At 3,000 a year, we need the wheel that drives the hollow output shaft of a gear motor, in either direction, splashed with oil. Its mate is a pinion of 14 teeth: normal module 2.5, 20° pressure angle, 15° right-hand helix, profile shift +0.4, axis 102.23 mm away, ratio 4.64. The shaft has a 50 mm bore and a ground seat of 75.08 mm, js6. Measured from the seat's shoulder, a spacer closes the seat at 52 mm, and the pinion's teeth run from -3 to 57 mm. A key 20 mm wide stands 4.5 mm above the seat. Peak torque is 1,550 N m, which puts 18.4 kN on the teeth and 4.9 kN along the shaft. The wheel must enter the housing through an opening of 90 x 220 mm.

Ratio and centre distance fix 65 left-hand teeth, with a shift of -0.4 to match the pinion. The tip diameter is 171 mm, so the wheel passes the opening edgewise.

I fill the 52 mm seat with a 48 mm tooth face and a boss 2 mm high and 104 mm across on each side; the bosses take the end contact. The pinion overlaps the teeth at both ends. The bore is 75 H6, so the wheel is shrunk on. At the loosest fit, 0.05 mm, the pressure is about 34 MPa and the joint holds about 1,600 N m at a friction of 0.12, only some 3% above the peak torque. The keyway, 4.9 mm deep, gives a second path and leaves 36 mm of steel below the tooth roots.

The blank is a forged ring of 20MnCr5, turned, broached and hobbed. Case-hardening gives hard flanks on a tough core, and the bore and the flanks are ground afterwards, as hardening distorts them.

The model, in build123d:

```python
"""Output wheel. z = 0 is the end of the teeth on the spacer's side; the seat's shoulder lies at z = 50."""

from math import acos, atan, cos, degrees, pi, radians, sin, tan
from build123d import *

OUTPUT_WHEEL = dict(teeth=65, module=2.5, helix=-15, shift=-0.4, width=48)
PRESSURE_ANGLE, BACKLASH = 20, 0.07  # off each tooth: 0.14 on the pitch circles of a pair


def pitch_radius(gear):
    return gear["teeth"] * gear["module"] / cos(radians(gear["helix"])) / 2


def tip_radius(gear):
    return pitch_radius(gear) + gear["module"] * (1 + gear["shift"])


def twist(gear, length):
    """Degrees that a tooth winds over this length."""
    return degrees(length * tan(radians(gear["helix"])) / pitch_radius(gear))


def polar(r, angle):
    return r * cos(radians(angle)), r * sin(radians(angle))


KEYS = {16: (5, 5, 20, 3, 2.3), 22: (6, 6, 25, 3.5, 2.8), 28: (8, 7, 18, 4, 3.3), 30: (8, 7, 32, 4, 3.3), 50: (14, 9, None, 5.5, 3.8),
        75: (20, 12, 50, 7.5, 4.9)}  # DIN 6885: width, height, length, depth in the shaft, depth in the hub
WHEEL_SEAT = 75
WHEEL_BOSS = 2


def turned(profile, arc=360):
    """A body of revolution about z from (radius, height) corners."""
    with BuildPart() as body:
        with BuildSketch(Plane.XZ):
            Polygon(*profile, align=None)
        revolve(axis=Axis.Z, revolution_arc=arc)
    return body.part


def rectangle(u0, u1, v0, v1):
    return [(u0, v0), (u1, v0), (u1, v1), (u0, v1)]


def keyed_bore(d, start, end, edge=1):
    """A hub's chamfered bore with its keyway toward +x."""
    r = d / 2
    with BuildPart() as bore:
        add(turned([(0, start), (r + edge, start), (r, start + edge), (r, end - edge), (r + edge, end), (0, end)]))
        with Locations((0, 0, start)):
            Box(r + KEYS[d][4], KEYS[d][0], end - start, align=(Align.MIN, Align.CENTER, Align.MIN))
    return bore.part


def helical_teeth(gear):
    """Involute teeth from z = 0 up; a tooth starts on +x."""
    teeth, module, shift = gear["teeth"], gear["module"], gear["shift"]
    pitch, tip = pitch_radius(gear), tip_radius(gear)
    angle = atan(tan(radians(PRESSURE_ANGLE)) / cos(radians(gear["helix"])))
    base, root = pitch * cos(angle), tip - 2.25 * module

    def half_tooth(r):
        roll = acos(min(base / r, 1))
        return degrees((pi / 2 + 2 * shift * tan(radians(PRESSURE_ANGLE))) / teeth - BACKLASH / 2 / pitch + tan(angle) - angle - tan(roll) + roll)

    radii = [root + (tip - root) * k / 6 for k in range(7)]
    flank = [Vector(polar(r, half_tooth(r))) for r in radii]
    other = [Vector(polar(r, 360 / teeth - half_tooth(r))) for r in radii]
    one = [Edge.make_three_point_arc(polar(tip, -half_tooth(tip)), (tip, 0), flank[-1]), Edge.make_spline(flank[::-1]),
           Edge.make_three_point_arc(flank[0], polar(root, 180 / teeth), other[0]), Edge.make_spline(other)]
    outline = Wire([edge.rotate(Axis.Z, 360 * k / teeth) for k in range(teeth) for edge in one])
    return Solid.extrude_linear_with_rotation(Face(outline), (0, 0, 0), (0, 0, gear["width"]), twist(gear, gear["width"]))


def wheel(gear, bore, hub_r, start, end):
    """Teeth from z = 0 on a keyed hub that runs from start to end."""
    with BuildPart() as part:
        add(helical_teeth(gear))
        if hub_r:
            add(turned(rectangle(0, hub_r, start, end)))
        add(keyed_bore(bore, start, end), mode=Mode.SUBTRACT)
    return part.part


OUTPUT_HUB = (WHEEL_SEAT, 52, -WHEEL_BOSS, OUTPUT_WHEEL["width"] + WHEEL_BOSS)

result = wheel(OUTPUT_WHEEL, *OUTPUT_HUB)
```
